- Connects one end of a row of three AA cells to a soldered supply wire in a toy; up to 1.4 A.
- Datum: the corner where the battery well's floor meets its end wall. The cell's axis is 7.2 mm above the floor.
- The well is 54.6 mm long between end walls at its floor, with a contact at each end. Each end wall leans outward by 0.6 degrees toward the well's mouth. Cells are 49.2 to 50.5 mm long.
- Two ribs stand on the end wall, 13.2 mm apart and 11.3 mm long from the floor. Lips on them overhang by 0.95 mm a side, starting 0.3 mm off the wall.
- The floor is 1.5 mm thick. At the wall it has a slot 2.6 mm wide and 1.3 mm high; the wire is soldered behind it.
- The same piece serves for plus and minus.
- Cells are changed by hand, and the contact must stay in place.
- 200,000 a year.

Cell length varies by 1.3 mm, so each end needs a spring as well as a conductor. One stamped piece of 0.2 mm spring steel does both; nickel plating takes solder and resists tarnish.

The plate is 13 mm wide and slides under the ribs' lips with 0.1 mm to spare on each side. A leaf 4 mm wide is cut from its middle, so the strips beside it stay flat on the wall and hold the piece. The leaf is drawn as a cell holds it, rising at 19 degrees; it is formed 8 degrees steeper. The shortest cell presses it in by 0.45 mm and the longest by 1.1 mm. At 3EI/L³, about 4.9 N/mm over 6.9 mm, that gives 2 to 5 N. The longest cell brings the root to about 1,400 MPa, near the limit of hard strip, so its life must be tested.

The tip turns back down so that a cell slides over it. A 2.4 mm tail passes the slot and is folded onto the floor's back, where it locks the plate and takes the wire.

The model, in CadQuery:

```python
"""End contact."""

import math
import cadquery as cq


def box(u0, u1, v0, v1):
    return [(u0, v0), (u1, v0), (u1, v1), (u0, v1)]


CELL_LENGTH = 50.3
WELL = box(-22.3, 22.3, 114.7, 169.3)
WELL_WALL = 1.5
STRIP, STRIP_R, PLATE_W, TAIL_W, TAIL = 0.2, 0.8, 13, 2.4, 3  # contact plates
LEAF_W, LEAF_SLOT, LEAF_ROOT, LEAF_ANGLE, LEAF_TIP, LEAF_TIP_ANGLE = 4, 0.6, 1.8, 19, 2.3, 45

CONTACT_HEIGHT = (WELL[2][1] - WELL[0][1] - CELL_LENGTH) / 2 + 0.2  # the leaf presses on its cell
LEAF_LENGTH = (CONTACT_HEIGHT - STRIP - (2 * STRIP_R + STRIP) * (1 - math.cos(math.radians(LEAF_ANGLE)))) / math.sin(math.radians(LEAF_ANGLE))
PLATE_LENGTH = LEAF_ROOT + LEAF_LENGTH + LEAF_TIP + math.radians(LEAF_ANGLE + LEAF_TIP_ANGLE) * (STRIP_R + STRIP / 2)
TAIL_ROOT = WELL_WALL - STRIP_R + 0.06


def make_leaf():
    """The leaf rises from the plate, and its tip bends back down."""
    tip_heading = LEAF_ANGLE - LEAF_TIP_ANGLE
    a, b = math.radians(LEAF_ANGLE), math.radians(tip_heading)
    # chords of the two bends, for a radius of 1
    root_bend = cq.Vector(math.sin(a), 1 - math.cos(a), 0)
    tip_bend = cq.Vector(math.sin(a) - math.sin(b), math.cos(b) - math.cos(a), 0)
    return (
        cq.Workplane("XZ")
        .moveTo(0, 0)
        .hLineTo(LEAF_ROOT)
        .tangentArcPoint(root_bend * (STRIP_R + STRIP))
        .polarLine(LEAF_LENGTH, LEAF_ANGLE)
        .tangentArcPoint(tip_bend * STRIP_R)
        .polarLine(LEAF_TIP, tip_heading)
        .polarLine(STRIP, tip_heading + 90)
        .polarLine(-LEAF_TIP, tip_heading)
        .tangentArcPoint(tip_bend * -(STRIP_R + STRIP))
        .polarLine(-LEAF_LENGTH, LEAF_ANGLE)
        .tangentArcPoint(root_bend * -STRIP_R)
        .hLineTo(0)
        .close()
        .extrude(LEAF_W / 2, both=True)
    )


def make_tail():
    """The tail passes the floor and is folded onto its back."""
    outer = STRIP_R + STRIP
    return (
        cq.Workplane("XZ")
        .moveTo(0, 0)
        .hLineTo(-TAIL_ROOT)
        .tangentArcPoint((-outer, outer))
        .vLine(TAIL)
        .hLine(STRIP)
        .vLine(-TAIL)
        .tangentArcPoint((STRIP_R, -STRIP_R))
        .hLineTo(0)
        .close()
        .extrude(TAIL_W / 2, both=True)
    )


def make_end_contact():
    """A battery contact, lying on z = 0 from the well's floor along +x. The leaf is cut out of the plate, which lies on the wall on either side of it."""
    plate = cq.Workplane("XY").box(PLATE_LENGTH, PLATE_W, STRIP, centered=(False, True, False))
    opening = (
        cq.Workplane("XY", origin=(LEAF_ROOT, 0, 0))
        .box(PLATE_LENGTH, LEAF_W + 2 * LEAF_SLOT, STRIP, centered=(False, True, False))
    )
    return plate.cut(opening).union(make_leaf()).union(make_tail())


result = make_end_contact()
```
